Four uprights carry the roller deck of a pallet robot over its chassis, which makes 400 a year. Each stands on an 80 mm wide box beam and ends 470 mm higher, under a 140 mm square plate to which the deck is bolted. A horizontal rail butts against one side, 40 mm from the upright's axis, and a cover's slot leaves 44 mm on either side of the axis. With a 1,500 kg pallet standing off centre and the robot braking, one upright takes about 6 kN downward and 0.6 kN sideways at its top. It works indoors, behind covers.

Weight and braking together are a modest load, so a stock section cut square is enough: 80 x 80 x 3 mm box tube in S235, sawn to 470 mm.

The width follows from what it meets. At 80 mm its side lies where the rail ends, the cover keeps 4 mm of clearance, and two of its walls stand over the side walls of the beam below. The load then runs down those walls instead of bending the beam's top; the weld fills the groove at the beam's rounded edges.

The wall is 3 mm. In compression, 6,000 N on 900 mm² is 7 MPa. Taken as a plain cantilever, 600 N x 470 mm on a section modulus of about 21,900 mm³ adds 13 MPa. Both are small against the steel's 235 MPa. There are no holes to drill.

The model, in CadQuery:

```python
"""Post."""

import cadquery as cq

FRAME_TOP = 360
TUBE = 80
POST_WALL = 3
CAP_T = 15
DECK_Z = 845


def box_section(w, h, wall):
    """EN 10219 hollow section."""
    return (
        cq.Sketch()
        .rect(w, h)
        .vertices()
        .fillet(2 * wall)
        .reset()
        .face(
            cq.Sketch().rect(w - 2 * wall, h - 2 * wall).vertices().fillet(wall).reset(),
            mode="s",
        )
    )


POST_L = DECK_Z - CAP_T - FRAME_TOP


def make_post():
    return cq.Workplane("XY").placeSketch(box_section(TUBE, TUBE, POST_WALL)).extrude(POST_L)


result = make_post()
```
